A cleaner needs to reach the drain tap and a motor plug through the right side of a floor robot, without tools. Design the cover for that opening.

Origin on the floor under the axle; x forward, y left, z up. The opening runs from x −96.6 to 129.6 and up to z 143.6, with 14.6 mm corners, and is open below z 39. At the front, a side brush's hub and arm need the room ahead of x 125 below z 57, and the shell beside the opening ends at z 65. The cover continues the shell: y −200 at x 0, 1 mm further in per 100 mm either way, then a 92 mm corner radius from x 108.

Inside are steel faces: the deck's lip at y −192, z 127 to 152, x −92 to 92, and the base plate's 3 mm edge at y −183, z 54 to 57, x 101 to 115. The skirt's rim tops out at z 41, y −195 to −192, between x 15 and 80. From x −77 to 14 the skirt is cut down to z 27, which leaves room for fingers. It gets splashed and knocked; 600 a year.

Steel already stands behind the opening, so magnets can hold the cover with no latch to break. I mould it in ABS, 3 mm thick, drawn straight out along y.

Two 10 mm magnets sit near the top, at x ±70, on the deck's lip. A third, at x 106, meets the base plate's edge and stops the lower front corner from flapping. Each lies in a round post that reaches in to its steel face. The posts are cored behind the magnets, so that no solid lump sinks the visible face. Coring alone isn't enough: on posts 13.4 mm across at the steel, with 1° of draft, the walls would be 2.4 mm thick where they meet the face, and 2.7 mm on the long post, against a usual limit of 1.8 mm (60% of 3 mm), and rings could show. So the posts are 12 mm across at the steel, with 0.5° of draft outside and in the core; that leaves 1.6 and 1.7 mm at the face, and 0.95 mm round each magnet.

The outline leaves 0.6 mm all round, and its lower front corner is cut back on a slope to stay out of the brush's space. One long rib and two upright ones stiffen the flat middle. A short rib at the bottom stands just over the skirt's rim, so the cover can slip only about 0.2 mm before it rests there. All four ribs are 1.8 mm thick at the root; 2 mm would also be over the limit, and lines could show. To take the cover off, the cleaner hooks his or her fingers behind the lower edge, where the skirt is cut down, and pulls.

CAD program (CadQuery, mm):

```python
"""Right hatch."""

import cadquery as cq

RIGHT = (0, -1, 0)
FAR = 500
WALL = 3
RIB = 1.8  # 60% of the wall, so that no lines show in the face
DRAFT = 1
HALF, CORNER = 200, 92
TAPER = 2  # each side runs in by this much from x 0 to x 200 or -200
SHELL_BOTTOM = 39
RELIEF = ((110, SHELL_BOTTOM), (139, 65))  # the shell is cut away over each side brush
HATCH_BACK, HATCH_FRONT, HATCH_TOP, HATCH_R, HATCH_NOSE = -96, 129, 143, 14, 30
HATCH_MAGNETS = [(-70, 192, 135), (70, 192, 135), (106, 183, 55.5)]  # on the deck's lip and the base plate's edge
MAGNET_D, MAGNET_T = 10, 3
SKIRT_TOP = 41


def rod(place, way, diameter, length, end=None):
    """A cylinder, or a cone that ends in another diameter, from a place along a way."""
    place, way = cq.Vector(*place), cq.Vector(*way)
    if end is None:
        return cq.Workplane(obj=cq.Solid.makeCylinder(diameter / 2, length, place, way))
    return cq.Workplane(obj=cq.Solid.makeCone(diameter / 2, end / 2, length, place, way))


def body(inset, bottom, top):
    """The body's outline from above, as a solid block."""
    half, radius = HALF - inset, CORNER - inset
    return (
        cq.Workplane("XY", origin=(0, 0, bottom))
        .polyline([(half, TAPER - half), (half, half - TAPER), (0, half), (-half, half - TAPER), (-half, TAPER - half), (0, -half)])
        .close()
        .extrude(top - bottom)
        .edges("|Z and (>X or <X)")
        .fillet(radius)
    )


def skin(bottom, top):
    return body(0, bottom, top).cut(body(WALL, bottom, top))


def side_hatch(back):
    outline = (
        cq.Workplane("XZ")
        .polyline([(back, SHELL_BOTTOM), (HATCH_FRONT - HATCH_NOSE, SHELL_BOTTOM), (HATCH_FRONT, RELIEF[1][1]), (HATCH_FRONT, HATCH_TOP), (back, HATCH_TOP)])
        .close()
        .extrude(FAR)
        .edges("|Y and >Z")
        .fillet(HATCH_R)
        .edges("|Y and <Z")
        .edges(">X")
        .fillet(3)
    )
    hatch = skin(SHELL_BOTTOM, HATCH_TOP).intersect(outline)

    for x, z, wide, high in ((55, SKIRT_TOP + 0.2 + RIB / 2, 70, RIB), (0, 90, 180, RIB), (-45, 83, RIB, 70), (45, 83, RIB, 70)):  # the lowest rib lies on the skirt
        rib = cq.Workplane("ZX", origin=(x, TAPER - HALF, z)).rect(high, wide).extrude(5, taper=DRAFT)
        hatch = hatch.union(rib)

    for x, y, z in HATCH_MAGNETS:  # slim posts with 0.5 degrees of draft, so that no rings show in the face
        long, seat = HALF - TAPER - y, (x, -y, z)
        hatch = (
            hatch.union(rod(seat, RIGHT, MAGNET_D + 2, long, end=MAGNET_D + 2 + 0.0175 * long))
            .cut(rod(seat, RIGHT, MAGNET_D + 0.1, MAGNET_T))
            .cut(rod(seat, RIGHT, MAGNET_D - 1, long - 1.9, end=MAGNET_D - 1 - 0.0175 * (long - 1.9)))
        )
    return hatch


result = side_hatch(HATCH_BACK)
```
